Datum: the wheel's axis, with z = 0 at the belt's inner edge and z pointing outward.

- Job: drives one rubber track of a pool robot and passes power on to a brush.
- Axle: a fixed stub, 24 mm at z = −2, tapering 0.6° a side to z = 29. A wall at z = −2 and a 40 mm disc at z = 29 bound it. A 0.8 mm fillet joins the stub to the wall.
- Belt: inside radius 68 mm; teeth 2.8 mm high and 4.1 mm wide at the root, pitched 10.69 mm at radius 69.75 mm. One row runs from z = 0 to 25.4, a second from 29.1 to 33.
- Two pinions: module 2, 20°, 12 teeth, profile shift 0.3, tip radius 14.6 mm, axes 48 mm from the wheel's. Teeth lie from z = −0.6 to 17, screw heads to 19.4.
- Torque 6.4 N m, peak 9 N m, at 20 rpm both ways.
- Sandy, chlorinated water; no grease.
- 40,000 a year.

Belt drive, gear and bearing all run wet and ungreased, so one acetal moulding does all three. Inside the rim is a 60-tooth ring gear, which the pinion's 48 mm centres call for. At peak its teeth carry 9 / 0.06 = 150 N.

Outside are 41 grooves, 3 mm deep and much wider than the belt's teeth, so sand can escape. Between grooves and gear roots only about 1.6 mm is left at the inner edge, the thinnest section. A 2.5 mm flange runs between the belt's two rows with 0.6 mm of play on each side.

The web starts at z = 23, clear of the pinions' screws. Four openings leave ribbed spokes. The bore follows the stub's taper with 0.3 mm of play. At peak the belt's pull, 9 / 0.06975 = 129 N, can add to the teeth's 150 N; over the 24 mm stub and the 28.8 mm of bore that bear on it that is 279 / (24 × 28.8), about 0.4 MPa, still low for acetal. A 1 mm chamfer at the bore's inner end clears the 0.8 mm fillet at the stub's foot, so an inward push runs on the hub's flat face, which is 1.7 mm wide. A sharp edge would meet the fillet and stop that face about 0.3 mm short of the wall. The moulding feed stands on a spoke, away from the belt.

CAD program (CadQuery, mm):

```python
"""Front wheel. A four-spoked wheel with a ring gear inside its rim"""

import math
import cadquery as cq

DRAFT = 0.6
WALL = 3  # of the side frame; the wheel's web is 0.3 thicker
CORNER_R = 1.5
ROOT_R = 0.8
PLAY = 0.3  # running fit of moulded pieces, on the diameter
FRONT_R = 75
TRACK_X = 170
LUG_H = 3.5
BELT = 3.5
TOOTH_H = 2.8
TOOTHED_W = 26
FRONT_TEETH = 41
FLANGE_W = 2.5
MODULE = 2
RING_TEETH = 60
SHIFT = 0.3
BACKLASH = 0.2
FRAME_X = 165  # inner face of a side frame
STUB_D, STUB_END = 24, 199  # the front wheel's axle
WHEEL_W, WEB_AT = 33, 23


def tan(angle):
    return math.tan(math.radians(angle))


def polar(r, angle):
    return r * math.cos(math.radians(angle)), r * math.sin(math.radians(angle))


def post(at, d, z0, z1, draft=DRAFT):
    """A round boss or hole, d across at z0 and narrowing toward z1."""
    height = abs(z1 - z0)
    return cq.Solid.makeCone(d / 2, d / 2 - height * tan(draft), height, cq.Vector(*at, z0), cq.Vector(0, 0, z1 - z0))


def turned(profile):
    """A profile in radius and z, revolved."""
    return cq.Workplane("XZ").polyline(profile).close().revolve(360, (0, 0, 0), (0, 1, 0))


SEAT = LUG_H + BELT  # from the tips of the lugs to the inside of the belt
FLANGE_END, RIM_DROP = TOOTHED_W + FLANGE_W, TOOTH_H + 1.8  # beyond its flange a wheel clears the second row of teeth
FRAME_FACE = FRAME_X + WALL - TRACK_X


def gear(teeth, tip, root, z, thicker):
    """An involute outline with a tooth on x."""
    pitch_r = MODULE * teeth / 2
    base = pitch_r * math.cos(math.radians(20))

    def half(r):
        roll = math.acos(base / r)
        return math.degrees((MODULE * (math.pi / 2 + 2 * SHIFT * tan(20)) + thicker) / (2 * pitch_r) + tan(20) - math.radians(20) - math.tan(roll) + roll)

    def at(r, hand, k):
        return cq.Vector(*polar(r, 360 * k / teeth + hand * half(r)), z)

    flank = [root + (tip - root) * k / 3 for k in range(4)]
    edges = []
    for k in range(teeth):
        rise, fall = [at(r, -1, k) for r in flank], [at(r, 1, k) for r in flank[::-1]]
        edges += [
            cq.Edge.makeSpline(rise, parameters=[0, 1, 2, 3]),
            cq.Edge.makeLine(rise[-1], fall[0]),
            cq.Edge.makeSpline(fall, parameters=[0, 1, 2, 3]),
            cq.Edge.makeLine(fall[-1], at(root, -1, k + 1)),
        ]
    return cq.Wire.assembleEdges(edges)


def gear_teeth(teeth, tip, root, z0, z1, thicker):
    less = abs(z1 - z0) * tan(DRAFT)
    return cq.Solid.makeLoft([gear(teeth, tip, root, z0, thicker), gear(teeth, tip - less, root - less, z1, thicker - 2.9 * less)], True)


def sprocket(teeth, seat):
    """A wheel's toothed rim, with a groove on x."""
    step, root, corners = 360 / teeth, seat - TOOTH_H - 0.2, []
    for k in range(teeth):
        middle = step * (k + 0.5)
        corners += [polar(r, middle + math.degrees(w / r)) for r, w in ((root, -2), (seat - 0.05, -1.1), (seat - 0.05, 1.1), (root, 2))]

    # every flank leans inward by the draft, from the flange down to z = 0
    up, less = cq.Vector(0, 0, 1), TOOTHED_W * tan(DRAFT)
    top = [cq.Vector(x, y, TOOTHED_W) for x, y in corners]
    bottom = []
    for k, point in enumerate(top):
        come, go = (point - top[k - 1]).normalized(), (top[(k + 1) % len(top)] - point).normalized()
        bottom.append(point + up.cross(come + go) * (less / (1 + come.dot(go))) - up * TOOTHED_W)
    sides = zip(top, top[1:] + top[:1], bottom[1:] + bottom[:1], bottom)
    faces = [cq.Face.makeFromWires(cq.Wire.makePolygon(list(points), close=True)) for points in (top, bottom, *sides)]
    return cq.Workplane(obj=cq.Solid.makeSolid(cq.Shell.makeShell(faces)))


STUB_TIP = STUB_END - TRACK_X
RING_R = MODULE * RING_TEETH / 2
WHEEL_SPRUE = (27, 0)  # a boss on one spoke takes the sprue, clear of the track

seat, rim, web_top, bore = FRONT_R - SEAT, FRONT_R - SEAT - RIM_DROP, WEB_AT + WALL, STUB_D + PLAY
hoop = rim - 3.2
inside = RING_R + MODULE * (1.25 + SHIFT)
web_face = TOOTHED_W + 0.3

# rim, web and hub
wheel = (
    sprocket(FRONT_TEETH, seat)
    .rotate((0, 0, 0), (0, 0, 1), 180)
    .union(turned([(0, TOOTHED_W), (seat, TOOTHED_W), (seat, FLANGE_END), (rim, FLANGE_END), (rim - 0.2, web_face), (0, web_face)]))
    .union(turned([(hoop - 2.2, web_top), (hoop, web_top), (hoop - 0.2, WHEEL_W), (hoop - 2, WHEEL_W)]))
    .cut(gear_teeth(RING_TEETH, inside, RING_R - MODULE * (0.85 - SHIFT), 0, WEB_AT, BACKLASH + 0.5))
    .union(post((0, 0), bore + 6, WEB_AT + 1, FRAME_FACE + 0.8))
)
wheel = (
    wheel.edges(cq.selectors.BoxSelector((-16, -16, WEB_AT - 0.1), (16, 16, WEB_AT + 0.1), boundingbox=True))
    .fillet(CORNER_R)
    .union(post((0, 0), bore + 6, WEB_AT + 1, STUB_TIP - 0.4))
    .cut(post((0, 0), bore, FRAME_FACE, WHEEL_W))
    .cut(post((0, 0), bore + 3.6, FRAME_FACE, FRAME_FACE + 2, 45))  # a chamfer, 1 mm at the hub's face, clears the fillet at the stub's foot
)

# windows between the spokes, and three ribs on each spoke
window_outline = (
    cq.Sketch()
    .polygon([(17, 17), (54, 17), (43, 43), (17, 54), (17, 17)])
    .vertices(">X or >Y")
    .fillet(4)
    .reset()
    .vertices("<(1,1,0)")
    .fillet(5)
    .reset()
    .vertices(">(1,1,0)")
    .fillet(40)
    .reset()
)
window = cq.Workplane("XY", origin=(0, 0, WEB_AT - 1)).placeSketch(window_outline).extrude(web_top - WEB_AT + 2, taper=2)

ribs = cq.Workplane("XY", origin=(0, 0, web_top))
for y in (-12, 0, 12):
    x0, x1 = math.sqrt(22**2 - y * y) + 1, hoop - 1 - abs(y) / 10
    ribs = ribs.moveTo((x0 + x1) / 2, y).rect(x1 - x0, 2)
ribs = ribs.extrude(WHEEL_W - 2 - web_top, taper=1)

for angle in (0, 90, 180, 270):
    wheel = wheel.cut(window.rotate((0, 0, 0), (0, 0, 1), angle)).union(ribs.rotate((0, 0, 0), (0, 0, 1), angle))

wheel = wheel.union(post(WHEEL_SPRUE, 4.4, WHEEL_W, web_top - 1, -1))


def inside_corner(edge):
    """Whether an edge on the web's face is a sharp inside corner, not the edge of a window."""
    centre = edge.Center()
    return min(abs(centre.x), abs(centre.y)) < 15 or (edge.geomType() == "CIRCLE" and edge.radius() > 50)


result = (
    wheel.edges(cq.selectors.BoxSelector((-seat, -seat, web_face - 0.1), (seat, seat, web_face + 0.1), boundingbox=True))
    .filter(inside_corner)
    .fillet(ROOT_R)
)
```
